Something must keep live parts off the metal floor of a sealed servo. The floor is eight-sided, 10.4 x 21.4 mm, with its corners cut by 2.8 mm and rounded.

Above it, counted from the floor, stand a motor at 0.3 mm, soldered tabs at about 1 mm and, at one end, the bead of a rubber grommet at 0.15 mm. Loose loops of the lead also lie there. The supply is 8.4 V at most, and the motor gets warm.

The part must stay put while the cover is slid on along the lead, and has to cost next to nothing. We fit one to each of 30,000 servos a year.

The grommet's bead leaves 0.15 mm, so the layer is 0.1 mm thick. At 8.4 V even that is far more insulation than the voltage needs; the thickness is there to resist a sharp solder point.

I choose self-adhesive polyester film. It stands the motor's warmth, and its adhesive holds it while the cover is moved about. A sprayed lacquer would need masking at the cover's sealing faces.

The outline follows the floor 0.1 mm inside its edge, 10.2 x 21.2 mm, with the same cut corners. It drops in without creeping up the walls, and covers the rest of the floor in one piece, so it doesn't matter where the wires come to lie. It has no holes and is the same both ways round. A steel-rule die cuts it from strip.

CAD program (CadQuery, mm):

```python
"""Insulating film."""

from math import pi, tan
import cadquery as cq

LENGTH = 23
WIDTH = 12
CORNER_CUT, ROOM_R = 3.3, 1.6
WALL = 1
FILM_T, FILM_INSET = 0.1, 0.9


def room_corners(inset):
    """Corners of the sealed room's octagon, counter-clockwise."""
    x, y, cut = WIDTH / 2 - inset, LENGTH / 2 - inset, CORNER_CUT - inset * (1 - tan(pi / 8))
    near = [(-x, cut - y), (cut - x, -y), (x - cut, -y), (x, cut - y)]
    return near + [(x, y - cut), (x - cut, y), (cut - x, y), (-x, y - cut)]


def room_radius(inset):
    return ROOM_R + WALL - inset


film = (
    cq.Workplane("XY")
    .polyline(room_corners(FILM_INSET))
    .close()
    .extrude(FILM_T)
    .edges("|Z")
    .fillet(room_radius(FILM_INSET))
)

result = film
```
